Six joints in each robot's steering need a bearing, so 3000 a year. In each joint a flat steel link, 3 mm thick with a square-edged 8 mm hole, turns on an M5 screw under another steel piece.

The people who assemble it will do the lock nut up hard, to about 2.5 N m. The joint must still swing freely afterwards and stay free, without grease, on dusty indoor floors. The bearing goes through the link's hole, between the steel piece above and the lock nut below, and must also keep the link from dropping off. The sideways load is 310 N at most, with slow part-turns only. Sideways play should stay under 0.1 mm.

For the nut to be tight and the link free, the clamp force has to bypass the link. A flanged sleeve does that. It is 3.4 mm long against the link's 3 mm, so the screw clamps the sleeve and the link keeps 0.4 mm of end play.

I turn it from C360 brass, which runs dry on steel. The sleeve is 7.94 mm across for 0.06 mm of play, with a 5.1 mm bore on the M5 screw. The flange, 12 x 1 mm, carries the link.

A turned inside corner is never quite sharp, and the link's square edge would ride up on it. A groove 0.5 mm wide and 7.7 mm across at the sleeve's root lets the link lie flat. At 2.5 N m the screw pulls about 2500 N. On the sleeve's chamfered end, 24 mm², that is about 100 MPa. The lock nut's face can be as small as 6.9 mm across outside and 5.75 mm inside, 11.4 mm², so under the flange it is up to about 220 MPa, the highest stress in the piece. Half-hard C360 yields at about 310 MPa, so it holds. The side load bears with only about 16 MPa.

The model, in CadQuery:

```python
"""Link bush."""

import cadquery as cq

BAR = 3
M5_HOLE = 5.1  # close and bare, as each M5 screw is a pivot's pin
PIVOT_D, PIVOT_PLAY, BUSH_FLANGE_D, BUSH_FLANGE, END_PLAY = 8, 0.06, 12, 1, 0.4
RELIEF_D, RELIEF_WIDTH = 7.7, 0.5  # groove at the sleeve's root, so that the link's square-edged eye lies flat on the flange
thickness = BAR

sleeve = (
    cq.Workplane("XY", origin=(0, 0, -BUSH_FLANGE))
    .circle(BUSH_FLANGE_D / 2)
    .extrude(BUSH_FLANGE)
    .faces(">Z")
    .workplane()
    .circle(RELIEF_D / 2)
    .extrude(RELIEF_WIDTH)
    .faces(">Z")
    .workplane()
    .circle((PIVOT_D - PIVOT_PLAY) / 2)
    .extrude(thickness + END_PLAY - RELIEF_WIDTH)
    .faces(">Z")
    .edges()
    .chamfer(0.2)
    .faces(">Z")
    .workplane()
    .hole(M5_HOLE)
)

result = sleeve
```
